Holds a small servo upright over its belt pulley on a robot arm, and lets the belt be tensioned. Two are used per robot, 400 a year. Datum: motor axis at the mounting pad's level, x along the arm.

- Servo flange 40 x 40 mm facing down at height 31; pilot 30 mm dia, 2.5 high; four M4 on a 46 mm circle at 45°
- Pulley under it, up to 35.2 mm dia, from 8 to 21 mm below the flange; hub and screw reach lower. The belt leaves toward +x, up to 25° aside
- Two M5 threads in the pad at x −41, y ±12; nothing to stand on at +x
- Beside one of the two brackets, at the shelf's height: a hexagonal pillar, 13 mm across flats, at x 30.8, y 21, with a corner toward the bracket; and the other servo's belt, which passes x 21 at y −23
- Belt adjustment 4 mm in all
- Belt pull about 65 N, 15 mm below the flange
- Servo 0.7 kg, its centre of mass 70 mm above the flange; the arm swings it with up to 80 m/s²
- The motor goes in from above

Only the side away from the belt has a pad to stand on, so the bracket is a Z: a foot behind, an upright web, and a shelf over the pulley. It is milled from one 6061 block in two set-ups, which keeps shelf and foot parallel and the belt running true.

The shelf is 6 mm thick with a 30 mm bore for the pilot and four M4 threads. Beside the bore 12 mm of width is left. The belt's 65 N × 15 mm bends that by about 14 MPa. The swung servo bends it more: 0.7 kg × 80 m/s² is 56 N, and on 70 mm that makes 54 MPa. Even added up, the 68 MPa are a quarter of the yield point of 6061-T6, about 275 MPa.

The web is 8 mm thick, and its front face at x −22 passes the largest pulley with 4.4 mm to spare. The foot is 7 mm thick, with two slots for M5 whose centres run 4 mm along x. The whole is 42 mm wide, just over the motor. At mid-adjustment the shelf's front corners clear the pillar by 2.3 mm and the other servo's belt by 1.8 mm; pushed 2 mm toward +x, the shelf has 0.3 mm left at the pillar, and at the very end of the slots, where the screws' play adds 0.25 mm, next to nothing, so it must not grow.

CAD program (OpenSCAD, mm):

```openscad
// Motor bracket. Carries a 40 mm servo over its pulley, and slides on its slots to tension the belt.

$fn = 96;
eps = 0.01;

LEAD_IN = 0.5;
CLEARANCE_5 = 5.5;
J4_MOTOR_PILOT_D = 30;
J4_MOTOR_PCD = 46;
J4_MOTOR_SCREW = 4;
PAD_Z = 16;
BELT_W = 10;
ROLL_BELT_W = 16;
BELT_ROOM = 1;
PULLEY_W = BELT_W + BELT_ROOM;
ROLL_W = ROLL_BELT_W + BELT_ROOM;
ROLL_LEVEL = 9;
WHEEL_BOSS_T = 1;
WHEEL_SEAT_Z = ROLL_LEVEL + ROLL_W;
WHEEL_LEVEL = WHEEL_SEAT_Z + WHEEL_BOSS_T;
PULLEY_OUT = 9;
BRACKET_H = WHEEL_LEVEL + PULLEY_W + PULLEY_OUT - PAD_Z;
BRACKET_W = 42;
BRACKET_TOP_T = 6;
BRACKET_FOOT_T = 7;
BRACKET_WEB = [-30, -22];
BRACKET_TAIL = -48;
BRACKET_SLOT_X = -41;
BRACKET_SLOT_Y = 12;
TAKE_UP = 4;

// A through hole, down from the origin, with an optional 45 degree lead-in.
module bore(d, depth, lead_in = 0) {
    translate([0, 0, -depth - eps])
        cylinder(d = d, h = depth + 2 * eps);
    if (lead_in > 0)
        translate([0, 0, -lead_in])
            cylinder(d1 = d, d2 = d + 2 * (lead_in + eps), h = lead_in + eps);
}

module motor_screws() {
    for (k = [0:3])
        rotate([0, 0, 45 + 90 * k])
            translate([J4_MOTOR_PCD / 2, 0, 0])
                children();
}

module slot(length, d) {
    hull()
        for (side = [-1, 1])
            translate([side * length / 2, 0])
                circle(d = d);
}

module bracket_profile() {
    back = BRACKET_WEB[0];
    front = BRACKET_WEB[1];
    nose = BRACKET_W / 2;
    under = BRACKET_H - BRACKET_TOP_T;
    polygon([
        [BRACKET_TAIL, 0],
        [front, 0],
        [front, under],
        [nose, under],
        [nose, BRACKET_H],
        [back, BRACKET_H],
        [back, BRACKET_FOOT_T],
        [BRACKET_TAIL, BRACKET_FOOT_T]
    ]);
}

difference() {
    rotate([90, 0, 0])
        linear_extrude(height = BRACKET_W, center = true)
            bracket_profile();

    translate([0, 0, BRACKET_H]) {
        bore(J4_MOTOR_PILOT_D, BRACKET_TOP_T, LEAD_IN);
        motor_screws()
            bore(J4_MOTOR_SCREW, BRACKET_TOP_T);
    }

    for (side = [-1, 1])
        translate([BRACKET_SLOT_X, side * BRACKET_SLOT_Y, -eps])
            linear_extrude(height = BRACKET_FOOT_T + 2 * eps)
                slot(TAKE_UP, CLEARANCE_5);
}
```
